This cover closes the back of a toy robot's base, over four AA cells. Datum: 0.2 mm above the middle of the opening's lower edge, on the inner face of its 1.8 mm rim; x across, y up the wall, z outward.

- Opening: 72.6 mm wide up to y 52, then 75.4 mm wide from y 53.5 to 66. A recess 9.8 mm wide runs on to y 75.6.
- The wall leans out 4 degrees at the top.
- Behind the rim the wall runs on inward, and the door lies against it. The cells' bay opens through it, 60.7 mm wide, from y 5.7 to 64.
- Behind the lower rim there are two windows, 8.4 mm wide, at x ±15, from y -3.5 to 3.9.
- A threaded M2 insert lies at x 0, y 71, its axis level. The screw has a 4 mm head and a 4 mm retaining washer behind the door.
- The cells' backs lie 1.9 mm inside the datum face at y 24, and 3.5 mm at y 48.
- It opens only with a tool, the screw stays in it, and it holds the cells in a 0.8 m fall.
- 60,000 a year.

One screw has to hold the whole door, so the lower edge must hold itself. Two tabs, 7.6 mm wide, reach 2 mm below the edge and hook behind the wall; the door is tilted in and swung shut.

It is moulded in ABS, 1.8 mm thick, with 0.2 mm of play all round at its inner face. A tongue at the top fills the narrow recess and takes the screw. Its 2.4 mm hole passes the M2 thread but not the 4 mm washer, which keeps the screw captive. As the screw is level and the door leans, the hole and the head's pocket are drafted by 5 degrees, so that they still draw straight out of the mould.

Two cross ribs stop about 0.5 mm short of the cells. The upper is 3 mm deep and the lower 1.3, because the door leans away from them. The raised pad in the middle is hollow behind, which keeps its wall near 1.8 mm and avoids sink marks. A solid tongue would be up to 4.4 mm thick, about 2.4 times the wall, and would sink, so the hollow runs on into it, 5.8 mm wide and 2.6 mm deep, up to y 67. That leaves walls of 1.4 to 1.8 mm round the hollow; two corners beside the screw's head stay about 3 mm thick, and may still sink a little. Within the hollow the ribs thicken from 1.3 mm at the mouth to 1.35 at the floor; if they thinned to 1.25 there, they would be undercut by 0.03 mm a side. Zigzag treads and raised bands decorate the outside.

The model, in FreeCAD:

```python
"""Battery door."""

import math
import FreeCAD as App
import Part
from FreeCAD import Vector

WALL = 1.8  # outer shells
RIB = 1.3  # at the door's inner face
DRAFT = 1
CORE_DRAFT = 0.6  # ribs, bosses and bores
SIDES = (1, -1)  # right and left along x, seen from outside
BACK_Y, BACK_LEAN = 39.2, 4  # the back wall at the foot of the door
CELL_D = 14.3
BAY_X = 30.2
BAY_Y = 22.8
CELL_Y = BAY_Y + 7.25
DOOR_Z = 11
DOOR = [(36.1, 0), (36.1, 52), (37.5, 53.5), (37.5, 65.8)]  # across, up
DOOR_TAB_X, DOOR_SCREW, DOOR_SEAT = 15, 71, 1.6  # the screw up from the door's foot
CAPTIVE_D = 2
CAPTIVE_HOLE = 2.4
DOOR_PAD, DOOR_PAD_H, DOOR_TREAD, DOOR_GRIP = [(7.5, 16), (13.5, 23), (13.5, 54), (8, 62)], 4.4, range(23, 55, 4), (60, 62, 64)
DOOR_RELIEF = [  # outline, height, bevel
    ([(14.5, 31), (35.6, 20.6), (35.6, 1), (9, 1), (9, 5), (31, 5), (31, 20.4), (14.5, 28.4)], 0.6, 0.5),
    ([(1.6, 13.5), (1.6, 5.5), (4.2, 5.5), (4.2, 9.7), (3.2, 11), (3.2, 13.5)], 0.4, 0.2),
    ([(4, 1), (6, 1), (11.6, 15), (8, 15)], 0.6, 0.6),
    ([(18, 6.6), (28, 6.6), (28, 8), (18, 8)], 0.5, 0.2),
]
DOOR_FIELD, DOOR_FIELD_DEEP = [(29, 28.8), (39, 24.6), (39, 53), (29, 52)], 0.7  # sunk in each edge
DOOR_RIBS = (24, 48)  # keep the cells in the bay
DOOR_STUDS = [(21.5, 23), (26.5, 20.3), (19, 16.5), (23.5, 13.5), (28, 10.5)]


def tan(degrees):
    return math.tan(math.radians(degrees))


def polar(radius, degrees, centre=(0, 0)):
    return centre[0] + radius * math.cos(math.radians(degrees)), centre[1] + radius * math.sin(math.radians(degrees))


def bearing(a, b):
    return math.degrees(math.atan2(b[1] - a[1], b[0] - a[0]))


def rect(u0, u1, v0, v1):
    return [(u0, v0), (u1, v0), (u1, v1), (u0, v1)]


def flip(points, side=-1):
    return [(side * p[0], *p[1:]) for p in points]


def both(half):
    return half + flip(half[::-1])


def inset(outline, by):
    """The outline with every edge moved inward."""
    ring = list(zip(outline, outline[1:] + outline[:1]))
    way = math.copysign(1, sum(a[0] * b[1] - b[0] * a[1] for a, b in ring))
    normals = [polar(way, bearing(a, b) + 90) for a, b in ring]
    return [tuple(p[k] + by * (m[k] + n[k]) / (1 + m[0] * n[0] + m[1] * n[1]) for k in (0, 1)) for p, m, n in zip(outline, normals[-1:] + normals, normals)]


def spot(axis, point, along):
    """A point of a sketch square to the axis; its two numbers are the other coordinates, in the order x, y, z."""
    k = "XYZ".index(axis)
    return Vector(*point[:k], along, *point[k:])


def tiers(axis, outline, levels):
    """An extrusion whose sides step, lean or are chamfered: each level is (place along the axis, inset)."""
    rings = [[spot(axis, p, along) for p in inset(outline, by)] for along, by in levels]
    sides = [[a[k - 1], a[k], b[k], b[k - 1]] for a, b in zip(rings, rings[1:]) for k in range(len(outline))]
    faces = [Part.Face(Part.makePolygon(corners + corners[:1])) for corners in (rings[0][::-1], rings[-1], *sides)]
    return Part.Solid(Part.Shell(faces))


def prism(axis, outline, root, tip, draft=DRAFT):
    """A drafted extrusion: the outline holds at the root, and narrows toward the tip."""
    return tiers(axis, outline, [(root, 0), (tip, abs(tip - root) * tan(draft))])


def rod(axis, centre, root, tip, d, draft=CORE_DRAFT):
    """A round boss or hole, d across at the root, which narrows toward the tip."""
    length = abs(tip - root)
    return Part.makeCone(d / 2, d / 2 - length * tan(draft), length, spot(axis, centre, root), spot(axis, (0, 0), tip - root))


DOOR_PLACE = App.Placement(
    Vector(0, BACK_Y, DOOR_Z),
    App.Rotation(Vector(-1, 0, 0), Vector(0, tan(BACK_LEAN), 1), Vector(0, 1, -tan(BACK_LEAN)), "ZXY"),
) * App.Placement(Vector(0, 0, -WALL), App.Rotation())
CAPTIVE = App.Placement(DOOR_PLACE.multVec(Vector(0, DOOR_SCREW, DOOR_SEAT)), App.Rotation(Vector(0, 0, 1), Vector(0, 1, 0)))  # under the door screw's head


def relief(outline, high, bevel):
    return tiers("Z", outline, [(1, 0), (WALL, 0.01), (WALL + high, bevel)])


def zigzag(y):
    return [(u * 1.9, y + u % 2 * 1.5) for u in range(-4, 5)]


def rib(y, tip, draft=CORE_DRAFT):
    return prism("Z", rect(2 - BAY_X, BAY_X - 2, y - RIB / 2, y + RIB / 2), 0, tip, draft)


door = prism("Z", both(DOOR), 0, WALL)
tongue = prism("Z", rect(-4.7, 4.7, 58, DOOR_SCREW + 4.4), 0, DOOR_PAD_H, 2).common(
    prism("X", [(50, -1), (80, -1), (76, 1), (69, DOOR_PAD_H), (50, DOOR_PAD_H)], -9, 9, 0)
)
door = door.fuse(tongue)
door = door.fuse(relief(both(DOOR_PAD), DOOR_PAD_H - WALL, 3.6))

hollow = tiers("Z", inset(both(DOOR_PAD), 1.2), [(0, 0), (DOOR_PAD_H - WALL, 3.4)])
for y in DOOR_RIBS:
    hollow = hollow.cut(rib(y, DOOR_PAD_H, -CORE_DRAFT))  # the ribs thicken toward its floor
door = door.cut(hollow)
door = door.cut(prism("Z", rect(-2.9, 2.9, 55, 67), 0, DOOR_PAD_H - WALL))  # the hollow runs on into the tongue

door = door.multiFuse([rib(y, CELL_Y + CELL_D / 2 + 0.55 - DOOR_PLACE.multVec(Vector(0, y, 0)).y) for y in DOOR_RIBS])
door = door.multiFuse(
    [relief(flip(outline, s), high, bevel) for outline, high, bevel in DOOR_RELIEF for s in SIDES]
    + [rod("Z", (s * x, y), 1, WALL + 0.5, 2.8, 20) for x, y in DOOR_STUDS for s in SIDES]
)
door = door.multiFuse([prism("Z", flip(rect(DOOR_TAB_X - 3.8, DOOR_TAB_X + 3.8, -2, 3.6), s), 0, -1.4) for s in SIDES])
door = door.multiFuse([prism("Z", zigzag(y) + zigzag(y + 1.1)[::-1], DOOR_PAD_H - 0.4, DOOR_PAD_H + 0.3, 0) for y in DOOR_TREAD])

for y in DOOR_GRIP:
    door = door.cut(prism("Z", rect(-3.4, 3.4, y, y + 1), DOOR_PAD_H - 0.4, 5, 0))
for s in SIDES:
    door = door.cut(tiers("Z", flip(DOOR_FIELD, s), [(WALL - DOOR_FIELD_DEEP, 1.4), (WALL + 0.05, 0)]))

lean, screw = -BACK_LEAN - DRAFT, (DOOR_PLACE.inverse() * CAPTIVE).toMatrix()  # the screw lies level, in a door that leans
door = door.cut(rod("Z", (0, 0), 0, 5, 2 * CAPTIVE_D + 0.4, lean).transformed(screw))
door = door.cut(rod("Z", (0, 0), -DOOR_SEAT - 0.1, 0.1, CAPTIVE_HOLE, lean).transformed(screw))

result = door.removeSplitter()
Part.show(result)
```
